Each arm of a spraying quadcopter is gripped at its root between two flat plates, 48 mm apart. Design the piece that fills the room between arm and plate; one goes above the arm and one below.

Distances are from the aircraft's centre along the arm, and sideways from the arm's axis, which lies midway between the plates.

- Arm: 42 mm wide, 41 mm high, corners 7 mm, sides leaning in 1.5° from mid-height. Its wall is 1.6 mm and dents easily. It starts at 97; a rubber collar begins at 162.
- M4 screws through both plates at 115 and 149, 26.5 to each side.
- 4 mm dowels through both plates at 132, 26.5 to each side.
- An M3 stop screw comes through the upper plate at 132, on the axis. It threads into the upper piece and reaches into a 3.2 mm hole in the arm, which sets the arm's depth.
- Load: 135 N upward on the arm at 695, which puts 1.5 kN between arm and each plate, along the arm.
- 3,200 a year.

The section is the same all along the arm, so I extrude it in 6063-T6, saw it to length, drill it and tap the M3 hole. Upper and lower pieces are identical; one is turned over.

The piece is 64 mm wide and 50 mm long, from 107 to 157, which leaves 5 mm before the collar. Its channel is drawn 0.04 mm shallower than half the arm. An extruded section varies by more than that, some 0.2 mm, so the grip comes from the M4 screws, which draw the plates in until both pieces bear on the arm. The pieces stop 0.3 mm short of the middle and never meet before they grip.

Beside the arm, where the screws pass, the section is hollow, with 1.6 mm side walls and 2 mm at top and bottom. That saves weight where little is needed. The two dowels share 1.5 kN, about 760 N each. If the 2 mm wall next to the plate takes it all, it bears 760/(4 × 2) = 95 MPa.

The dowel holes are 4.1 mm, so any piece fits any pair of dowels. The M3 hole is in every piece, though only the upper one uses it. It is drilled at the tapping size, 2.5 mm, since a 3 mm hole would leave no metal for the thread.

The arm passes its load to the pieces by friction and by pressure. At 1.2 N m an M4 screw pulls about 1.2/(0.2 × 0.004) = 1,500 N, so four press with 6 kN, and at a friction of 0.2 that holds 1.2 kN above and below, 41 mm apart: 1.2 × 41 = 49 N m. The load's moment at 132 is 135 × 0.563 = 76 N m. The other 27 N m shift the pressure, outward above and inward below, by 27/(2 × 6) = 2.25 mm, and the piece reaches 25 mm each way. The two pieces then push past each other with 1.5 − 1.2 = 0.3 kN, which the dowels, running through both, hold with 150 N each.

The model, in OpenSCAD:

```openscad
// Root clamp.

$fn = 96;
eps = 0.01;

CLEAR = [[3, 3.4], [4, 4.5], [5, 5.5]];  // clearance holes, ISO 273
CLAMP_H = 24;  // half of the room between the plates
CLAMP_FROM = 107;
CLAMP_TO = 157;
CLAMP_W = 64;
CLAMP_GAP = 0.3;
CLAMP_WALL = 1.6;
CLAMP_BOLTS = [for (r = [115, 149], side = [-1, 1]) [r, side * 26.5]];  // tightened to 1.2 N m: more dents the arm's thin wall
STOP_R = 132;  // the screw that sets an arm's depth
CLAMP_PINCH = 0.04;  // each half is so much shallower than the arm
CLAMP_PINS = [for (side = [-1, 1]) [STOP_R, side * 26.5]];
DOWEL_D = 4;
CLAMP_PIN_HOLE = DOWEL_D + 0.1;  // any clamp half goes on any pair of dowels
SPAR_W = 42;
SPAR_H = 41;
SPAR_R = 7;
SPAR_DRAFT = 1.5;

module rounded_rectangle(w, h, r) {
    offset(r = r)
        square([w - 2 * r, h - 2 * r], center = true);
}

// A rounded square whose sides lean in from the parting line.
module spar_section(w, h, r, draft = SPAR_DRAFT) {
    lean = h / 2 * tan(draft);
    offset(r = r)
        offset(delta = -r)
            polygon([
                [w / 2 - lean, -h / 2], [w / 2, 0], [w / 2 - lean, h / 2],
                [-w / 2 + lean, h / 2], [-w / 2, 0], [-w / 2 + lean, -h / 2]
            ]);
}

// Half of an arm's root clamp, with a hollow beside the arm for the bolts.
module clamp_section() {
    cell = CLAMP_W / 2 - SPAR_W / 2 - 2 * CLAMP_WALL;
    difference() {
        translate([0, (CLAMP_H + CLAMP_GAP) / 2])
            rounded_rectangle(CLAMP_W, CLAMP_H - CLAMP_GAP, 0.8);
        spar_section(SPAR_W, SPAR_H - 2 * CLAMP_PINCH, SPAR_R);
        for (side = [-1, 1])
            translate([side * (CLAMP_W / 2 - CLAMP_WALL - cell / 2), (CLAMP_H + CLAMP_GAP) / 2])
                rounded_rectangle(cell, CLAMP_H - CLAMP_GAP - 2.5 * CLAMP_WALL, 1);
    }
}

module hole(at, d) {
    translate([at[0], at[1], -eps])
        cylinder(d = d, h = CLAMP_H + 2 * eps);
}

module clamp() {
    difference() {
        translate([CLAMP_FROM, 0, 0])
            rotate([90, 0, 90])
                linear_extrude(CLAMP_TO - CLAMP_FROM)
                    clamp_section();
        for (p = CLAMP_BOLTS)
            hole(p, lookup(4, CLEAR));
        for (p = CLAMP_PINS)
            hole(p, CLAMP_PIN_HOLE);
        hole([STOP_R, 0], 2.5);  // tapping size for M3
    }
}

clamp();
```
